- Carries a robot's power, signal and air connections, and lifts off with them for service.
- Datum: plate middle. It closes a lid window of 124 × 170 mm over a gasket; eight M5 at (±71, ±94), (±71, 0), (0, ±94).
- Power connector at (38, 0): opening 35 × 112, four M4 at ±16, ±65 from its middle.
- Signal connector at (−38, 25): opening 35 × 65, four M4 at ±16, ±41.5.
- Air union at (−38, −62): M12 × 1, screwed into the plate without a nut, on a bonded seal 18 mm across.
- Underneath: terminal block, two M4 at (−2, 4 ± 28); earth lug, M5 at (0, 72).
- Room: a battery box begins at x = −83; lid bolt heads lie beyond radius 156.
- Hosed down, IP67. 500 a year.

Water must not follow a screw into the base, so every thread for the connectors, terminal block and earth lug is blind. That sets the thickness. An M4 thread 8.2 mm deep needs a core hole 9.6 mm deep, and the M5 one 9.8 mm. A 12 mm plate leaves 2.2 mm behind the full diameter of the M5 hole. A 118° drill point goes 1.3 mm deeper, which leaves 0.9 mm at its tip: thin, but closed.

At 160 × 206 mm the plate overlaps the window by 18 mm all round, enough for a gasket with screws down its middle, and it stays 3 mm clear of the battery box.

It is laser-cut from 5052, which resists washing, with both connector openings in the same cut. The through holes are drilled and the blind threads tapped afterwards in a jig. The air union's hole, drawn at 12 mm, is drilled 11 mm and tapped M12 × 1 right through; the bonded seal under the union's hexagon keeps water out. The plate is anodised with the threads and the earth point masked, so the lug's toothed washer bites into bare metal.

The model, in OpenSCAD:

```openscad
// Connector plate.

$fn = 96;

SIDES = [1, -1];
PITCH = [[4, 0.7], [5, 0.8]];
CLEAR = 5.5;  // for M5
PLATE_SIZE = [160, 206];
PLATE_T = 12;
PLATE_SCREW = [71, 94];
PLATE_THREAD = 8.2;  // blind, so that no water follows them in

// middle; length between the screws; length of the cut-out
// housings of sizes 24 B and 10 B, so the plugs cannot be crossed
POWER = [[38, 0], 130, 112];
SIGNAL = [[-38, 25], 83, 65];
BULKHEAD_PITCH = 32;
BULKHEAD_CUT = 35;
AIR_AT = [-38, -62];
EARTH_AT = [0, 72];
BLOCK_AT = [-2, 4];
BLOCK_SCREW = 28;
eps = 0.5;

function corners(x, y) = [[x, y], [-x, y], [-x, -y], [x, -y]];

PLATE_SCREWS = concat(
    corners(PLATE_SCREW[0], PLATE_SCREW[1]),
    [for (s = SIDES) [s * PLATE_SCREW[0], 0]],
    [for (s = SIDES) [0, s * PLATE_SCREW[1]]]
);
SOCKET_SCREWS = [
    for (size = [POWER, SIGNAL], p = corners(BULKHEAD_PITCH / 2, size[1] / 2))
        size[0] + p
];
BLOCK_SCREWS = [for (s = SIDES) BLOCK_AT + [0, s * BLOCK_SCREW]];

// Blind thread down from z = 0, with two pitches of core hole under it.
module tapped(d, depth) {
    pitch = lookup(d, PITCH);
    end = depth + 2 * pitch;
    translate([0, 0, -depth])
        cylinder(d = d, h = depth + eps);
    translate([0, 0, -end])
        cylinder(d = d - pitch, h = end + eps);
}

module rounded_rectangle(size, r) {
    offset(r = r)
        square([size[0] - 2 * r, size[1] - 2 * r], center = true);
}

module punched(points, d) {
    for (p = points)
        translate(p)
            circle(d = d);
}

difference() {
    linear_extrude(height = PLATE_T)
        difference() {
            rounded_rectangle(PLATE_SIZE, 9);
            for (size = [POWER, SIGNAL])
                translate(size[0])
                    rounded_rectangle([BULKHEAD_CUT, size[2]], 3);
            punched(PLATE_SCREWS, CLEAR);
            punched([AIR_AT], 12);
        }

    for (p = SOCKET_SCREWS)
        translate([p[0], p[1], PLATE_T])
            tapped(4, PLATE_THREAD);
    for (p = BLOCK_SCREWS)
        translate([p[0], p[1], 0])
            rotate([180, 0, 0])
                tapped(4, PLATE_THREAD);
    translate([EARTH_AT[0], EARTH_AT[1], 0])
        rotate([180, 0, 0])
            tapped(5, PLATE_THREAD);
}
```
